- Function: clamps the soft flange of a rubber nozzle holder up against a motor housing on a spray drone.
- Datum: the holder's axis.
- Holder: flange 40 mm in diameter and 3.5 mm thick; below it, a round stem of 22 mm passes through this part.
- Fixing: two M3 button-head screws, 15 mm either side of the axis. Each has a spacer in the flange, 6 mm outside and 3 mm long, on which this part comes to rest.
- It should press on the whole flange, since the holder gets knocked sideways through its rod.
- Keep within 44 mm in diameter and 2 mm in thickness.
- Constantly wet with farm chemicals, right above the nozzle.
- 12,000 pieces a year.

Screw heads alone would pull through soft rubber, so a flat ring spreads their force. It is 40 mm outside, like the flange, and has a 23 mm bore that clears the stem by 0.5 mm all round.

The spacers set the squeeze: the flange goes from 3.5 to 3 mm, a seventh of its thickness, however hard the screws are tightened. Two 3.4 mm holes on 30 mm centres match them.

I choose 304 stainless steel because the ring is always wet with chemicals and a coating would wear under the screw heads. It is 2 mm thick, since one millimetre is too thin to press on the whole flange. Rubber of about 3 MPa, squeezed by a seventh, pushes back with 0.43 MPa, or 3.6 N on each millimetre along the ring. That load would bend a 1 mm ring by 0.6 mm midway between the screws, where the squeeze is only 0.5 mm, so over half of the squeeze would be lost there. At 2 mm the ring is eight times as stiff, bends by less than 0.1 mm and still keeps within the limit.

It is flat and needed 12,000 times a year, which would suit stamping. But only 1.8 mm of metal lies between the bore and each screw hole, too little for a compound die in 2 mm stainless steel. So the ring is laser-cut, with holes and outline in one setting to keep them true to each other, then tumbled to take off burrs that could cut the stem.

CAD program (CadQuery, mm):

```python
"""Nozzle plate. Screwed up against two spacers, it squeezes the flange of the nozzle holder (ROOT in the names below) by a seventh."""

import cadquery as cq

CLEAR = {3: 3.4, 4: 4.5, 6: 6.6}
ROOT_FLANGE, ROOT_BOLT, ROOT_PLATE_BORE, ROOT_PLATE_T = (40, 3.5), 15, 23, 2  # a 1 mm plate would bend and lose half the squeeze midway between its screws

ROOT_BOLTS = [(0, -ROOT_BOLT), (0, ROOT_BOLT)]

plate = (
    cq.Workplane("XY")
    .circle(ROOT_FLANGE[0] / 2)
    .circle(ROOT_PLATE_BORE / 2)
    .extrude(ROOT_PLATE_T)
    .cut(cq.Workplane("XY").pushPoints(ROOT_BOLTS).circle(CLEAR[3] / 2).extrude(ROOT_PLATE_T))
)

result = plate
```
